Under the rear of a robot's lifting frame, two upright links carry the load, and this piece joins one link to the frame. Put the datum on the link's upper pin. The frame's flat underside is 25 mm above; the frame is 12 mm thick, with 11 mm screw holes at ±33 mm and an 8 mm dowel hole 47 mm ahead. The link is 20 mm rolled plate, up to 1.3 mm over, with an eye of 18 mm radius, and it swings a few degrees on a 20 mm pin. A keeper, reaching 23 mm from the pin's axis, holds the pin with two M6 screws, 15 mm from that axis and 20 mm apart. The worst load is 5.4 kN, pressing the frame down onto the link. We need 600 a year, two to a robot.

With only 25 mm between pin and frame, the fork has to be compact, and a weld would pull the frame out of flat. I mill it in one piece from S355 bar and screw it on from above.

A 22 mm slot takes the link even when its plate is 1.3 mm over. It ends 20 mm above the pin, 2 mm clear of the eye, and leaves a 5 mm web. The cheeks are 10 mm thick, so the pin bears on them with 5.4 kN / (2 × 10 × 20) = 13.5 MPa.

A flange 98 mm long and 20 mm high carries the M10 threads just beyond the ends of the slot, and is longer at the front for the dowel. The keeper's threads lie above the pin, where the cheeks run into the flange; both cheeks are tapped, so the same fork fits left and right. Milling takes three set-ups, then zinc plating.

The model, in OpenSCAD:

```openscad
// Frame fork. The origin lies on the pin's axis, midway between the cheeks; X points ahead, Y up to the frame.

$fn = 96;
eps = 0.01;

SIDES = [1, -1];
ENDS = SIDES;
LEAD = 0.4;  // lead-in of bores and shaft ends, and the break of cut edges
DOWEL = 8;
PIN_D = 20;
KEEPER_SCREWS = [15, 20];
EYE_R = 18;
CHEEK_T = 10;
GAP = 22;
GRIP = GAP + 2 * CHEEK_T;
SLOT_R = 8.5;
FRAME_Z = 188;
LINK_PIN_Z = 163;
HANGER = [-43, 55, 20];  // a frame fork: its ends and their height
HANGER_SCREWS = 66;
HANGER_DOWEL = 47;
HANGER_SLOT = [25, 20];  // half its slot's length, and its top

HANGER_H = FRAME_Z - LINK_PIN_Z;


// Extrudes a sketch from start to stop along the part's Y: for the slot and the flange's holes
module upward(start, stop) {
    translate([0, start, 0])
        rotate([-90, 0, 0])
            linear_extrude(stop - start)
                children();
}


// The threads for a keeper that lies above its pin.
module keeper_holes() {
    for (side = SIDES)
        translate([side * KEEPER_SCREWS[1] / 2, KEEPER_SCREWS[0], 0])
            cylinder(d = 6, h = GRIP + 2 * eps, center = true);
}


// A through bore with a lead-in at both ends.
module pin_bore() {
    r = PIN_D / 2;
    end = GRIP / 2;
    rotate_extrude()
        polygon([
            [0, -end - eps],
            [r + LEAD + eps, -end - eps],
            [r, -end + LEAD],
            [r, end - LEAD],
            [r + LEAD + eps, end + eps],
            [0, end + eps]
        ]);
}


// Reams a fork for its pin, and taps both cheeks, so that the keeper goes on either side.
module pin_seat() {
    pin_bore();
    keeper_holes();
}


// About the pin's axis.
module hanger_outline() {
    corner_r = EYE_R - 4;
    offset(r = -8.5) offset(delta = 8.5)
        union() {
            translate([HANGER[0], HANGER_H - HANGER[2]])
                square([HANGER[1] - HANGER[0], HANGER[2]]);
            hull() {
                for (end = ENDS)
                    translate([end * (EYE_R - corner_r), corner_r - EYE_R])
                        circle(corner_r);
                translate([-EYE_R, 0])
                    square([2 * EYE_R, HANGER_H]);
            }
        }
}


module hanger_slot() {
    offset(r = SLOT_R) offset(delta = -SLOT_R)
        square([2 * HANGER_SLOT[0], GAP], center = true);
}


difference() {
    linear_extrude(GRIP, center = true)
        hanger_outline();
    upward(-EYE_R - eps, HANGER_SLOT[1])
        hanger_slot();
    pin_seat();
    upward(0, HANGER_H + eps) {
        for (end = ENDS)
            translate([end * HANGER_SCREWS / 2, 0])
                circle(d = 10);
        translate([HANGER_DOWEL, 0])
            circle(d = DOWEL);
    }
}
```
